A butterfly valve regulates pressure in the exhaust of an etch chamber. Its shaft crosses an 80 mm bore. All positions are along the shaft, from the bore's centre.

1. The disc is 1.9 mm thick, with 3.4 mm holes at -20 and +20 mm. Its mid-plane must lie on the shaft's axis.
2. A plain bush of 6 mm bore sits from -52 to -42 mm, in a blind hole of 10 mm that opens into the 80 mm bore at -40 mm.
3. A ball bearing, 10 x 19 x 5 mm, sits from 65 to 70 mm, in air.
4. Between 40 and 64 mm the housing has a 10.1 mm bore, where vacuum must be sealed from air.
5. A motor coupling with a 6 mm bore grips from 73 to 82.5 mm.
6. The motor turns the shaft through 90° with up to 0.4 N m.
7. The shaft goes in from the motor's side, and the disc through the bore.

It runs at 80 °C in CHF3, CF4 and oxygen plasma exhaust. Volume: 200 a year.

Fluorinated exhaust at 80 °C calls for 316L, and a stepped shaft is turned. Insertion from one side sets the order of diameters: 5.95 mm at the bush, 9.9 mm through the bore and 10.006 mm for a light press in the ball bearing. Behind that, a 6 mm end takes the coupling.

The step at the bush leaves 0.2 mm of end play. An O-ring groove at 55 mm seals on the 10.1 mm bore and keeps the ball bearing on the air side.

Across the 80 mm bore the shaft is milled flat, 0.95 mm below its axis. That is half the disc's thickness, so the disc lies centred. Two M3 threads hold it.

The flattened part is still 4 mm thick. At 0.4 N m, torsion is about 10 MPa in the 6 mm end and about 15 MPa in the flattened part between its holes.

CAD program (CadQuery, mm):

```python
"""Throttle shaft."""

import cadquery as cq

BOTH = (-1, 1)
THIN = 1.9
STACK_X = 70
THROTTLE_BORE = 80
DISC_T = THIN
DISC_SCREW_X = 20
THROTTLE_JOURNAL_D = 10.006
THROTTLE_SHAFT_D = 9.9
THROTTLE_FAR = 52
BORE_SEALS = {"Shaft seal": (5.05, 1.78)}
GROOVE_WIDTH = 1.33
GLAND_DEPTH = 0.8


def spigot_groove(name, x):
    r, cord = BORE_SEALS[name]
    width = GROOVE_WIDTH * cord
    return (
        cq.Workplane("YZ", origin=(x - width / 2, 0, 0))
        .circle(r)
        .circle(r - GLAND_DEPTH * cord)
        .extrude(width)
    )


def make_throttle_shaft():
    r, journal = THROTTLE_SHAFT_D / 2, THROTTLE_JOURNAL_D / 2
    shaft = (
        cq.Workplane("XY")
        .polyline([
            (1 - THROTTLE_FAR, 0), (1 - THROTTLE_FAR, 2.975), (-41.8, 2.975), (-41.8, r),
            (STACK_X - 5, r), (STACK_X - 5, journal), (STACK_X + 1, journal),
            (STACK_X + 1, 3), (STACK_X + 12, 3), (STACK_X + 12, 0),
        ])
        .close()
        .revolve(360, (0, 0, 0), (1, 0, 0))
    )
    disc_seat = (
        cq.Workplane("XY", origin=(0, 0, -DISC_T / 2))
        .rect(THROTTLE_BORE, 12)
        .extrude(6 + DISC_T / 2)
    )
    screw_holes = (
        cq.Workplane("XY")
        .pushPoints([(s * DISC_SCREW_X, 0) for s in BOTH])
        .circle(3 / 2)
        .extrude(-6)
    )
    return shaft.cut(spigot_groove("Shaft seal", 55)).cut(disc_seat).cut(screw_holes)


result = make_throttle_shaft()
```
